A packed recovery parachute lies in the back of an aircraft and has to slide out upward without catching on anything. Design the lining of its bay.

Heights are from the fuselage seam, widths from the centre line.

- Frames stand in front and behind; the distance between their faces is 310.5. On the front one, near the middle, two rounded screw heads on washers stand 4 into the bay. The rear one has an opening 80 wide, from height -93 to -67.
- A board 6 thick, glued in afterwards, is the bay's rear wall. Its foot is 217 behind the front face, and it leans back 18 degrees.
- The pack is 150 wide and 212 long, with corners of 37 radius. Its foot is at height -70.
- Wiring runs along both sides, from 85 outward.
- The bay's mouth is 79 each side. At height 112 the fuselage's inside is 81 each side.
- In a 6 g turn the pack, with a 50 N spring on top of it, presses down with 230 N. At landing the bay is empty.
- Rain can get in and must run out at the bottom.
- Yearly need: 150.

Smoothness matters most: no edges, screws or wires where fabric slides. A single trough does that for the floor and the sides. The front frame's two screw heads stay bare, at most 1 mm clear of the pack, so smooth tape goes over them before the pack goes in. It is 1.5 mm ABS sheet, cut by laser and bent hot, so there is no mould and the surface stays as smooth as the sheet was bought.

Inside it is 156 mm wide, 3 mm clear of the pack on each side. The outside is at 79.5 mm, which leaves 5.5 mm to the wiring. The bottom corners have a 40 mm radius, no more than the pack's 37 plus that gap of 3, so the pack rests on the floor and does not wedge in the corners.

Those corners also narrow the flat floor to 76 mm. Under 230 N, or 7.2 kPa, and with nothing below it, it would see about 0.5 × 0.0072 × 76² / 1.5² = 9 MPa if the corners held it. They would not: the sides are free at the top, and would lean in on the pack as the floor sank. Hinged at the sides, the front frame and the rear wall's foot, the floor is a plate of 156 × 217 mm, and by bending alone it would sink about 0.077 × 0.0072 × 156⁴ / (2200 × 1.5³) = 44 mm. So thin a sheet would hang instead: it would drag on its glued ends and pull the sides against the pack, which has to slide out. Summer heat would make it softer still, so the floor can't carry the pack alone.

It therefore lies on a plywood board, which is asked of the frames' designer: 9 mm thick, 120 wide and 310.5 long, with its top at height -71.5 and its ends bonded to both frames. At the rear it reaches 20 mm past the opening on each side. The pack's flat foot is 150 - 2 × 37 = 76 mm wide, as wide as the flat floor, so its weight goes straight down into the board and not into the corners. The floor is bonded to the board, so that no rain creeps between them. Even with all 230 N in its middle, the board sees only 1.5 × 230 × 310.5 / (120 × 9²) = 11 MPa and sinks about 230 × 310.5³ / (4 × 8000 × 120 × 9³) = 2.5 mm.

The sides rise to height 112, where they end close under the fuselage's roof at the mouth. The length fills the space between the frames, to which the ends are bonded, except where the floor meets the rear frame's opening. One 4 mm hole in the middle of the floor drains it; it is drilled on through the board, where epoxy seals the bare wood.

The model, in OpenSCAD:

```openscad
// Bay liner. A smooth trough that keeps the canopy off the wiring. Its floor is bonded to a plywood board, a piece of its own.
//
// x runs across from the centre line, y is the height over the seam, and z runs aft from the front frame's face.

$fn = 192;
eps = 0.01;

PLY = 6;
THICK_PLY = 9;
DECK_JOINT = 1420;  // the middle of the rear frame, measured aft from the aircraft's nose
DRAIN = 4;
REAR_MAIN = [1090, THICK_PLY + PLY];
BAY_FRAME = [DECK_JOINT - THICK_PLY / 2, THICK_PLY];
LINER_HALF_WIDTH = 78;
LINER_Z = [-70, 112];
LINER_RADIUS = 40;
LINER_WALL = 1.5;
LINER_LENGTH = BAY_FRAME[0] - (REAR_MAIN[0] + REAR_MAIN[1]);

// A section with a flat top and rounded lower corners, grown outward from the liner's inside.
module trough(grow, top) {
    half_width = LINER_HALF_WIDTH + grow;
    hull() {
        for (side = [-1, 1])
            translate([side * (LINER_HALF_WIDTH - LINER_RADIUS), LINER_Z[0] + LINER_RADIUS])
                circle(LINER_RADIUS + grow);
        translate([-half_width, top - 1])
            square([2 * half_width, 1]);
    }
}

module liner() {
    difference() {
        linear_extrude(LINER_LENGTH)
            difference() {
                trough(LINER_WALL, LINER_Z[1]);
                trough(0, LINER_Z[1] + eps);
            }
        translate([0, LINER_Z[0], LINER_LENGTH / 2])
            rotate([90, 0, 0])
                cylinder(d = DRAIN, h = 10, center = true);
    }
}

liner();
```
